This piece joins a 2.5 mm rod, with a 5 g magnetometer at its far end, to a hinge on a satellite's side; it turns once by 90°, from folded up along the side to straight out, and must stop there. With the 2.5 mm hinge pin along x as datum and the open rod's axis crossing it at x 0, the fork leaves x ±2.5 for the hub and two 0.3 mm washers, and its lugs, 3 mm thick, reach 2.6 mm from the pin on their outward side; the base's flat face lies 2.7 mm inward of the pin; a spring sits on the pin from x 5.7 to 9.8, and its 0.4 mm leg, running outward at x 9.6, 2.05 mm below the axis, drives with 3.4 to 7 N mm; and nothing may lie more than 3.6 mm below the axis, where the dispenser is when folded. It runs dry in vacuum, and two are made a year.

One milled block of 6061-T6 does three jobs: eye, rod socket and stop. The eye is 4 mm wide, which with the washers leaves 0.4 mm of side play, and is bored 2.55 mm for the pin.

Its lower edge reaches 2.7 mm inward as a flat heel that lands on the base when the rod is straight out. The upper inner corner is rounded to 2 mm; left square it would stand 3.3 mm from the axis and strike the base on folding.

A plate 2.3 mm thick extends to x 12.5, just outward of the fork's lug and the spring's coils, with a 2.4 mm wide groove that holds the leg. The underside is 3.5 mm below the axis, 0.1 inside the limit. The rod is glued into a socket 6 mm deep, with walls of 0.7 mm at its sides.

The model, in build123d:

```python
"""Boom hub."""

from build123d import *

GAP = 0.1
BASE_FACE = -2.7
KNUCKLE = 2.4
KNUCKLE_ROUND = 2
EYE = 4
PIN_RUN = 2.55
SPRING_OUT = 2.25
LEAF_Z = (-3.5, -1.2)
LEAF_BAR = (2.9, 6)
LEAF_ROUND = 1.1
LEG_SLOT = 2.4
BOOM_ROOT = 11.5
BOOM_HUB = 10
BOOM_SOCKET = (2.55, 6)
BOOM_SPRING, BOOM_SPRING_X = dict(wire=0.4, radius=SPRING_OUT - 0.2, wrap=8 * 360 + 90, pitch=0.45, legs=(9, 8)), 5.9
BELOW, ABOVE = (Align.CENTER, Align.CENTER, Align.MAX), (Align.CENTER, Align.CENTER, Align.MIN)


def drill(d, depth):
    """A hole down from each active location."""
    Cylinder(d / 2, depth, align=BELOW, mode=Mode.SUBTRACT)


def span(x, y, radius=0.0, mode=Mode.ADD):
    """A rectangle between two x and two y."""
    with Locations(((x[0] + x[1]) / 2, (y[0] + y[1]) / 2)):
        size = abs(x[1] - x[0]), abs(y[1] - y[0])
        RectangleRounded(*size, radius, mode=mode) if radius else Rectangle(*size, mode=mode)


def facing(at, normal):
    return Plane(origin=at, z_dir=normal).location


def coil_length(spring):
    return spring["pitch"] * spring["wrap"] / 360


with BuildPart() as hub:
    with BuildSketch(Plane.XY.offset(LEAF_Z[0])) as plan:
        span((-EYE / 2, EYE / 2), (BASE_FACE, BOOM_HUB))
        span((0, BOOM_ROOT + 1), (LEAF_BAR[0], BOOM_HUB))
        fillet([v for v in plan.vertices() if abs(v.Y - LEAF_BAR[0]) < GAP], LEAF_ROUND)
    extrude(amount=LEAF_Z[1] - LEAF_Z[0])
    with BuildSketch(Plane.YZ) as side:
        span((-KNUCKLE, BOOM_HUB), (LEAF_Z[1], SPRING_OUT))
        fillet(side.vertices().group_by(Axis.Y)[-1].sort_by(Axis.X)[0], KNUCKLE_ROUND)
    extrude(amount=EYE / 2, both=True)
    with Locations((BOOM_SPRING_X + coil_length(BOOM_SPRING), LEAF_BAR[1], -SPRING_OUT)):
        Box(LEG_SLOT, BOOM_HUB, KNUCKLE, align=ABOVE, mode=Mode.SUBTRACT)
    Cylinder(PIN_RUN / 2, 2 * EYE, rotation=(0, 90, 0), mode=Mode.SUBTRACT)
    with Locations(facing((0, BOOM_HUB, 0), (0, 1, 0))):
        drill(*BOOM_SOCKET)

result = hub.part
```
